A toy quadcopter's cell is changed after every five-minute flight, by hand. Design the door under it; 100,000 a year.

Datum: aircraft's middle, y to the rear, z from the floor.
- Bay mouth 22.4 x 41.9 mm. Outside, the belly is 24.5 mm wide. Its side walls end at z 6.4 over a length of 32.6 mm.
- The cell, 20 x 32 mm, centred at y -2.8, must rest at z 6.0. A hard landing presses it down with 11 N.
- Front wall, y -20.95: a ledge 6.3 mm wide reaches 1.5 mm in, top at z 4.95.
- Rear: two hooks, 8 mm apart, tops at z 5.6, from y 25.05 to 26.25, in a well 11.3 mm wide. Behind them the outside is open up to z 12.
- Inside, a circuit board lies at z 20, and a switch fills the space behind y 24.8 above z 16.3.

The door mustn't touch the floor.

Opening by hand after each flight rules out screws. The door hooks in at the front with a rigid tongue on the ledge, then swings shut on a latch.

The latch is a hairpin, 1.2 mm thick, that rises to z 17.3 in front of the switch. Its height spreads the bending over two long legs. The barb overlaps the hooks by 0.9 mm, and the legs can close by more than that. A pad that reaches out behind the hooks takes the thumb; I expect about 3 N to free it, to be tested.

The 11 N from the cell divides by distance: 11 x 17.4 / 45.7 = 4.2 N on the latch and 6.8 N on the tongue. A hollow keel with 1 mm walls and five cross ribs stiffens the plate lengthwise, and still clears the floor by 1.4 mm.

The cell rests on two flat lands at z 6.0. Beside them, wings lie under the bay's side walls, so a knock from below goes into the walls. It is moulded in ABS, stiff enough for a plate of 1.3 mm.

The model, in FreeCAD:

```python
"""Battery door."""

import FreeCAD as App
import Part
from FreeCAD import Vector
from math import cos, radians, sin, tan

WALL = 1.0
DRAFT = 1  # degrees
SHUT_OFF = 3  # degrees of draft on the latch's sides, where the mould's halves shut on each other
SEAM_TOP = 22.5
BELLY_WIDTH, BELLY_RIDGE, BELLY_RISE, BELLY_EDGE = 24.5, 3.8, 0.1, 1.5
BELLY_LENGTH, BELLY_CORNER = 44, 5
KEEL_BOTTOM, KEEL_SOLE, KEEL_R, KEEL_TURN, KEEL_BLEND = 1.4, 0.2, 2.6, 60, 3.5
KEEL_Y, KEEL_LENGTH = 1.5, 29  # between the centres of its ends
CELL_Z = 6
BAY_INSET = 1.05  # from the belly's outside
BAY_END = BELLY_LENGTH / 2 - BAY_INSET
DOOR_GAP, DOOR_THICK = 0.2, 1.3
DOOR_SEAT, WING_LENGTH = 6.4, 32  # the door's two wings bear on the ends of the bay's side walls
CRADLE = [(6.8, 5.75), (7.4, CELL_Z), (9.3, CELL_Z), (10.2, DOOR_SEAT)]  # x, z: the cell lies on broad lands beside the wings
KEEL_RIBS, KEEL_RIB_PITCH = 5, 6
LIP_WIDTH, LIP_REACH, LIP_TOP = 6.4, 1.5, 4.95  # the ledge on which the door's front tongue lies
LATCH_ROOT, LATCH_BEND, LATCH_WIDTH, LATCH_THICK = 20.7, 15.5, 6.8, 1.2  # its width at the foot
LATCH_GAP, LATCH_LEAN = 1.8, 0.3  # between its legs at their feet, and what each leans in
LATCH_FACE = LATCH_ROOT + 2 * LATCH_THICK + LATCH_GAP
BARB_WIDTH, BARB_REACH, BARB_HIGH = 10.8, 1.05, 2.8
HOOK_TOP = 5.6
THUMB_WIDTH, THUMB_REACH, THUMB_TOP = 5.6, 3.1, 9.4
BOARD_Z = 20


def rounded(width, length, corner, z=0):
    """The outline of a rectangle with round corners."""
    x, y = width / 2 - corner, length / 2 - corner
    centres = [(x, y), (-x, y), (-x, -y), (x, -y)]
    arcs = [Part.makeCircle(corner, Vector(cx, cy, z), Vector(0, 0, 1), 90 * k, 90 * k + 90) for k, (cx, cy) in enumerate(centres)]
    edges = []
    for k, arc in enumerate(arcs):
        following = arcs[(k + 1) % 4]
        edges += [arc, Part.makeLine(arc.Vertexes[-1].Point, following.Vertexes[0].Point)]
    return Part.Wire(edges)


def prism(corners, reach):
    """A polygon drawn this far both ways."""
    face = Part.Face(Part.makePolygon([*corners, corners[0]]))
    return face.translated(reach * -1).extrude(reach * 2)


def drafted(width, length, corner, z0, z1, draft=DRAFT):
    """A block with round corners that has its size at z0 and narrows toward z1; a negative draft widens it."""
    shrink = abs(z1 - z0) * tan(radians(draft))
    start = rounded(width, length, corner, z0)
    end = rounded(width - 2 * shrink, length - 2 * shrink, corner - shrink, z1)
    return Part.makeLoft([start, end], True, True)


def stretched(profile, length):
    """A half section (on x = 0) drawn along y and closed by turning it round at both ends."""
    end = profile.revolve(Vector(0, 0, 0), Vector(0, 0, 1), 180).translated(Vector(0, length / 2, 0))
    side = profile.translated(Vector(0, -length / 2, 0)).extrude(Vector(0, length, 0))
    turned = [s.rotated(Vector(0, 0, 0), Vector(0, 0, 1), 180) for s in (side, end)]
    return side.fuse([end, *turned]).removeSplitter()


def belly_box():
    """The battery box with its shallow V bottom."""
    low = BELLY_RIDGE - 1
    box = drafted(BELLY_WIDTH - 0.15, BELLY_LENGTH - 0.15, BELLY_CORNER, low, SEAM_TOP + 0.7, -0.6)
    side = BELLY_RIDGE + BELLY_RISE * BELLY_WIDTH
    below = [(0, BELLY_RIDGE), (-BELLY_WIDTH, side), (-BELLY_WIDTH, 0), (BELLY_WIDTH, 0), (BELLY_WIDTH, side)]
    box = box.cut(prism([Vector(x, 0, z) for x, z in below], Vector(0, BELLY_LENGTH, 0)))
    return box.makeFillet(BELLY_EDGE, [e for e in box.Edges if e.BoundBox.ZMax < CELL_Z and abs(e.CenterOfMass.x) > 0.1])


def polar(centre, radius, angle):
    """A point on a circle in the XZ plane."""
    return centre + Vector(cos(radians(angle)), 0, sin(radians(angle))) * radius


def keel(inset=0):
    middle, radius, blend_radius = KEEL_BOTTOM + KEEL_R, KEEL_R - inset, KEEL_BLEND + inset
    centre = Vector(KEEL_SOLE, 0, middle)
    flank = [polar(centre, radius, a - 90) for a in (0, KEEL_TURN / 2, KEEL_TURN)]
    blend_centre = polar(centre, radius + blend_radius, KEEL_TURN - 90)
    blend = [polar(blend_centre, blend_radius, a + 90) for a in (KEEL_TURN, (KEEL_TURN + 12) / 2, 12)]
    rest = Part.makePolygon([blend[2], Vector(blend[2].x, 0, CELL_Z), Vector(0, 0, CELL_Z), Vector(0, 0, middle - radius), flank[0]])
    section = Part.Wire([Part.Arc(*flank).toShape(), Part.Arc(*blend).toShape(), *rest.Edges])
    return stretched(Part.Face(section), KEEL_LENGTH).translated(Vector(0, KEEL_Y, 0))


def door_face(reach):
    """The door's inner face across the aircraft, as (x, z) corners from right to left."""
    half = [*CRADLE, (reach, DOOR_SEAT)]
    return [*half[::-1], (0, BELLY_RIDGE + DOOR_THICK), *[(-x, z) for x, z in half]]


def door_plate_bounds():
    """What lies under the door's inner face."""
    corners = [*door_face(2 * BELLY_WIDTH), (-2 * BELLY_WIDTH, -BELLY_WIDTH), (2 * BELLY_WIDTH, -BELLY_WIDTH)]
    return prism([Vector(x, 0, z) for x, z in corners], Vector(0, 2 * BELLY_LENGTH, 0))


def latch_line(depth):
    """The latch's hairpin seen from the side, this far inside its outer face, from its root to its free end."""
    front, back = LATCH_ROOT + depth, LATCH_FACE - depth
    middle, radius = (front + back) / 2, (back - front) / 2 - LATCH_LEAN
    bend = [Vector(0, middle - radius, LATCH_BEND), Vector(0, middle, LATCH_BEND + radius), Vector(0, middle + radius, LATCH_BEND)]
    return [
        Part.makeLine(Vector(0, front, BELLY_RIDGE + 0.6), bend[0]),
        Part.Arc(*bend).toShape(),
        Part.makeLine(bend[2], Vector(0, back, HOOK_TOP + 0.05)),
    ]


def latch_slab():
    return drafted(LATCH_WIDTH, 2 * BELLY_LENGTH, 1, BELLY_RIDGE, BOARD_Z, SHUT_OFF)


def door_latch():
    """The hairpin, its wide barb, which is ramped on top and at both ends, and the pad that a thumb presses forward."""
    foot, inner, tip, thumb = HOOK_TOP + 0.05, LATCH_FACE - LATCH_THICK, LATCH_FACE + BARB_REACH, LATCH_FACE + THUMB_REACH
    ramp = [(inner, foot), (tip, foot), (tip, foot + 0.4), (inner + 0.7, foot + BARB_HIGH), (inner + 0.1, foot + BARB_HIGH)]
    barb = prism([Vector(0, y, z) for y, z in ramp], Vector(BARB_WIDTH, 0, 0))
    end = [(BARB_WIDTH / 2, foot), (BARB_WIDTH / 2 - 0.02, foot + 1), (BARB_WIDTH / 2 - 1.1, foot + BARB_HIGH)]
    end += [(-x, z) for x, z in end[::-1]]
    barb = barb.common(prism([Vector(x, 0, z) for x, z in end], Vector(0, BELLY_LENGTH, 0)))

    outside, inside = latch_line(0), latch_line(LATCH_THICK)
    root, free = [Part.makeLine(outside[k].Vertexes[k].Point, inside[k].Vertexes[k].Point) for k in (0, -1)]
    hairpin = Part.Face(Part.Wire([*outside, free, *inside[::-1], root]))
    latch = hairpin.translated(Vector(-LATCH_WIDTH, 0, 0)).extrude(Vector(2 * LATCH_WIDTH, 0, 0))
    latch = latch.common(latch_slab())
    pad = drafted(THUMB_WIDTH, THUMB_REACH, 0.5, foot, foot + LATCH_THICK).translated(Vector(0, thumb - THUMB_REACH / 2, 0))
    upright = drafted(THUMB_WIDTH, WALL, 0.45, foot, THUMB_TOP).translated(Vector(0, thumb - WALL / 2, 0))
    return latch.fuse(barb).fuse(pad).fuse(upright).removeSplitter()


def door_tongue():
    """The rigid tongue that lies on the ledge in the bay's front wall, tapered so that it finds its way in."""
    foot, tip, root = LIP_TOP + 0.05, DOOR_GAP - BAY_END + 0.1, LIP_REACH - BAY_END + DOOR_GAP
    profile = [(tip, foot + 0.2), (tip + 0.3, foot), (root, foot), (root, foot - 0.6), (root + 2.4, foot - 0.6), (root + 1.4, CELL_Z - 0.05), (tip + 0.5, CELL_Z - 0.05), (tip, CELL_Z - 0.25)]
    tongue = prism([Vector(0, y, z) for y, z in profile], Vector(LIP_WIDTH, 0, 0))
    side = [(LIP_WIDTH / 2 - 1.2, tip), (LIP_WIDTH / 2 - 0.3, root), (LIP_WIDTH / 2 - 0.3, root + 3)]
    side += [(-x, y) for x, y in side[::-1]]
    return tongue.common(prism([Vector(x, y, 0) for x, y in side], Vector(0, 0, DOOR_SEAT)))


def pin_row(ways, pitch):
    return [(k - (ways - 1) / 2) * pitch for k in range(ways)]


inset, heel = BAY_INSET + DOOR_GAP, LATCH_ROOT + LATCH_THICK

# across the hollow keel
rib = drafted(4 * KEEL_R, WALL, 0.2, KEEL_BOTTOM, BELLY_RIDGE + DOOR_THICK - 0.05)
ribs = Part.makeCompound([rib.translated(Vector(0, KEEL_Y + y, 0)) for y in pin_row(KEEL_RIBS, KEEL_RIB_PITCH)])
ribs = ribs.common(keel(WALL / 2))

# the belly's bottom, behind its front wall
door = belly_box().fuse(keel()).common(door_plate_bounds()).cut(keel(WALL))
outline = Part.Face(rounded(BELLY_WIDTH - 2 * inset, BELLY_LENGTH - 2 * inset, BELLY_CORNER - inset)).extrude(Vector(0, 0, DOOR_SEAT))
outline = outline.fuse(Part.makeBox(2 * BELLY_WIDTH, WING_LENGTH, DOOR_SEAT, Vector(-BELLY_WIDTH, -WING_LENGTH / 2, 0)))
ledge_width, ledge_reach = LIP_WIDTH + 1.2, LIP_REACH + DOOR_GAP
outline = outline.cut(Part.makeBox(ledge_width, 2 * ledge_reach, DOOR_SEAT, Vector(-ledge_width / 2, -BAY_END - ledge_reach, 0)))  # round the ledge
door = door.common(outline.removeSplitter())

# the latch's heel
heel_block = drafted(BARB_WIDTH - 2, 3, 0.3, BELLY_RIDGE + BELLY_RISE * LATCH_WIDTH / 2, BELLY_RIDGE + DOOR_THICK + 0.3)
door = door.fuse(heel_block.translated(Vector(0, heel - 1.5, 0)))
door = door.fuse([ribs, door_tongue(), door_latch()]).removeSplitter()

result = door
Part.show(result)
```
